- Job: the tube in which the piston of a double-acting air cylinder runs, clamped between two end caps.
- Datum: the front end face. The rear end face is 88 mm behind it.
- Caps: each enters the tube with a spigot 31.95 mm across and 6 mm long. Its O-ring lies 2.2 to 4.2 mm in from the end face.
- Piston: needs a 32 H9 running bore. Its seal is 32.6 mm across when free, and goes in from one end.
- Four clamping rods, 5.3 mm thick, run alongside on a 33 mm square and press the caps on with 20 kN in all. A hollow in each cap's seat leaves 33 mm² of the tube's end unsupported.
- A switch outside must sense a magnet in the piston.
- Air at 9 bar, proof 13.5 bar; piston speed up to 800 mm/s; -5 to 70 °C.
- 5,000 a year.

The switch rules out a magnetic steel tube, so this is drawn 6063-T6 aluminium, sawn and faced to 88 mm. The rods' inner sides lie 20.7 mm from the axis. An outside diameter of 40 mm clears them by 0.7 mm and gives a 4 mm wall.

Pressure hardly loads that wall: 1.35 × 16/4 = 5.4 MPa at proof. The clamp matters more, with 20 kN on about 327 mm² of supported end face, or 61 MPa.

The bore is honed to 32.06 mm, and hard anodising and polishing bring it to 32 H9 with a surface that resists the seal's wear. Each end has a ramp 0.5 mm deep and 1.4 mm long. It opens the mouth to 33 mm, so the free seal enters without being cut, and it ends before the O-ring's place.

The part in CadQuery (millimetres):

```python
"""Barrel."""

import cadquery as cq

BORE = 32
STROKE = 50
EDGE = 0.3
LEAD_IN, LEAD_IN_L = 0.5, 1.4  # depth and length of the 20 degree ramp at each end of the bore, for the seals
BARREL_D = 40
BARREL_L = 38 + STROKE
BARREL_BORE = BORE + 0.06  # as honed; hard anodised and polished it is 32 H9, Ra 0.4

inside, outside = BARREL_BORE / 2, BARREL_D / 2
barrel = (
    cq.Workplane("XZ")
    .polyline([(inside, LEAD_IN_L), (inside + LEAD_IN, 0), (outside, 0), (outside, BARREL_L),
               (inside + LEAD_IN, BARREL_L), (inside, BARREL_L - LEAD_IN_L)])
    .close()
    .revolve(360, (0, 0, 0), (0, 1, 0))
    .edges(cq.selectors.RadiusNthSelector(-1))
    .chamfer(EDGE)
)

result = barrel
```
